- Joins a frameless motor's rotor to the input of a hollow reducer, and carries brake and encoder. 120 a year.
- Datum: the reducer's input face, counting backward. The face is 28 mm across, with a 16 mm recess 2 mm deep and four M2.5 threads on 22.5 mm.
- Magnet rotor: steel, bore 16, from 8 to 34 mm.
- Bearing 15 x 24 x 5 from 37.5 to 42.5 mm.
- Behind it, with 3.5 mm spacers, come a brake hub from 46 to 58 mm and an encoder ring up to 65 mm, both of 15 mm bore with a flat 7.2 mm from the axis.
- A cable tube of 12 mm diameter, which turns only slowly, runs through the whole length and must not be touched.
- 4,300 rpm; 0.77 N m at peak.

Between the 12 mm tube and the 15 mm bearing there are 1.5 mm a side for both gap and wall. The bore is 13 mm: 0.5 mm clear of the tube, and a wall of 1 mm. Under the flat 0.7 mm is left. Even with the full 0.77 N m the shear there would be about 4 MPa, so the wall is set by room and not by strength.

C45 expands like the rotor and bearing ring that are bonded to it. The shaft is turned from bar; only the flat is milled.

From the front: a 1.5 mm spigot centres it in the reducer, and a 28 x 2 mm flange takes the screws. A collar of 17.2 mm places the rotor and leaves 0.4 mm to the screw heads. The step from 16 to 15 mm places the bearing, and everything behind stacks up against it. The flat is 20.5 mm long and starts under the first spacer.

CAD program (FreeCAD, mm):

```python
"""J4 rotor shaft, in the reducer's frame: the brief's datum, the input face, lies at z = -23.5, and backward is -z."""

import math
import FreeCAD as App
import Part
from FreeCAD import Vector

RETAINER = 0.03  # play of a ring that is set with retaining compound
CLEAR = {2: 2.4, 2.5: 2.9, 3: 3.4, 4: 4.5, 5: 5.5, 6: 6.6}
UP = Vector(0, 0, 1)


def polar(r, degrees, about=(0, 0)):
    return about[0] + r * math.cos(math.radians(degrees)), about[1] + r * math.sin(math.radians(degrees))


def circle_of(pcd, count, z, start=0):
    return [Vector(*polar(pcd / 2, start + 360 * k / count), z) for k in range(count)]


# strain wave reducer, hollow unit 17, 80 to 1, 22 N m, bore 13, with crossed roller bearing
hub = (28, -23.5)  # the input's end: diameter, z
bore = 13
hub_bolts = (22.5, 4, 2.5, 6, 2)  # circle, count, thread, length, grip

# Bearing, spacer, brake hub, spacer and encoder ring are stacked against the shaft's shoulder; hub and ring sit on its flat.
ENCODER_L = 6.5
SHAFT_FLAT = 0.3
SPACER_L = 3.5
stack = 24
overhang = 3.5
rotor_bore = 16
bearing = (15, 24, 5)
brake = (39, 14, 32)  # diameter, length, screw circle

stack_front = hub[1] - hub_bolts[4] - hub_bolts[2] - 1 - overhang
bearing_front = stack_front - stack - overhang - 1
can_end = bearing_front - bearing[2] - 2.5
tail = can_end - brake[1] - ENCODER_L
bearing_back = bearing_front - bearing[2]
flat = bearing[0] / 2 - SHAFT_FLAT
flat_end = bearing_back - SPACER_L + 1


def section(profile):
    """A turned piece's half section from (radius, z) corners; a third number chamfers that corner."""
    corners = [Vector(p[0], 0, p[1]) for p in profile]
    points = []
    for k, p in enumerate(profile):
        corner = corners[k]
        if len(p) > 2:
            for other in (corners[k - 1], corners[(k + 1) % len(corners)]):
                way = (other - corner).normalize()
                points.append(corner + way * p[2])
        else:
            points.append(corner)
    return Part.Face(Part.makePolygon(points + points[:1]))


def ring_section(profile):
    """From the outside and the inside of a turned piece, both listed with z rising."""
    return section(profile[0] + profile[1][::-1])


def shaft_profile():
    face, t, seat, journal = hub[1], hub_bolts[4], (rotor_bore - RETAINER) / 2, (bearing[0] - RETAINER) / 2
    collar = rotor_bore / 2 + 0.6
    outside = [(journal, tail, 0.3), (journal, bearing_front), (seat, bearing_front), (seat, stack_front + 1), (collar, stack_front + 1), (collar, face - t),
               (hub[0] / 2, face - t), (hub[0] / 2, face), (seat, face), (seat, face + 1.5, 0.3)]
    return outside, [(bore / 2, tail), (bore / 2, face + 1.5)]


shaft = ring_section(shaft_profile()).revolve(Vector(0, 0, 0), UP, 360)
shaft = shaft.cut(Part.makeBox(20, 40, flat_end - tail + 1, Vector(flat, -20, tail - 1)))

# Clearance holes
pcd, count, m, length, grip = hub_bolts
for p in circle_of(pcd, count, hub[1] - grip):
    shaft = shaft.cut(Part.makeCylinder(CLEAR[m] / 2, grip + 1, p, UP))

result = shaft
Part.show(result)
```
